Root mats of rice slide down a steep tray and come to rest on a row of small aluminium lips. One long rail carries these lips.

- Datum: s runs up the slope from the lips' front corner, h stands off the mats' sliding face.
- The lips' floors are 3 mm thick, with their tops at h = 0, and end at s = 20 mm, where the rail takes them. Mats arrive over it from above.
- The tray shuttles sideways just above, and comes down to s = 42 mm.
- Mats reach 1,330 mm to either side of the middle.
- Aluminium yokes hold the rail from below, 384 and 983 mm from the middle on both sides.
- Load: 950 N down the slope, spread over 2.4 m. Sag shows directly in how much is cut off each mat, so keep it under 1 mm.
- Wet, with fertiliser.
- 300 a year.

The section is constant, long and welded to aluminium, so I choose a hollow extrusion in 6063-T6, sawn to 2,716 mm. That is 28 mm past the mats at each end.

It is 27 mm deep along the slope and 32 mm high, with 3 mm walls. With its sloping wall that leaves about 27,300 mm⁴. Over the 768 mm between the inner yokes, 0.4 N/mm sags by 5 x 0.4 x 768⁴ / (384 x 70,000 x 27,300) = 0.95 mm if the rail were only laid on them. It runs on over the outer yokes, which lessens that. The closed shape also resists twist, since the mats push at its top and the yokes hold its foot.

The top face begins at s = 20 mm, flush with the lips. Its upper edge is bevelled, so arriving mats don't catch. Under the lips the wall slopes away, which leaves room for the weld. The upper side ends at s = 40 mm, 2 mm clear of the tray.

The model, in CadQuery:

```python
"""Guide rail."""

import cadquery as cq


ROW_PITCH, ROWS = 300, 8
LANE_X = [ROW_PITCH * (k - (ROWS - 1) / 2) for k in range(ROWS)]
SHUTTLE = 140
RIB_W = 16
RIB_X = [x - ROW_PITCH / 2 for x in LANE_X] + [ROWS * ROW_PITCH / 2]
TRAY_HALF = RIB_X[-1] + RIB_W / 2
TRAY_RAILS = (70, 750, 1050)
NOTCH_S = 20
WEB_S = 40
GUIDE_W = 27
GUIDE_H = 32


def guide_rail_section():
    """Outline and hollow as (y, z), where y is s - 70 and z is h. x runs along the rail from its middle."""
    edge, web = NOTCH_S - TRAY_RAILS[0], WEB_S - TRAY_RAILS[0]
    back = web - GUIDE_W
    return ([(web, -GUIDE_H), (web, -2), (web - 4, 0), (edge, 0), (edge, -4), (back, -14), (back, -GUIDE_H)],
            [(web - 3, 3 - GUIDE_H), (web - 3, -4), (web - 5, -3), (edge + 3, -3), (edge + 3, -5), (back + 3, -15), (back + 3, 3 - GUIDE_H)])


rim_points, hollow = guide_rail_section()
rail = (
    cq.Workplane("YZ")
    .polyline(rim_points).close()
    .polyline(hollow).close()
    .extrude(TRAY_HALF + SHUTTLE + 10, both=True)
)

result = rail
```
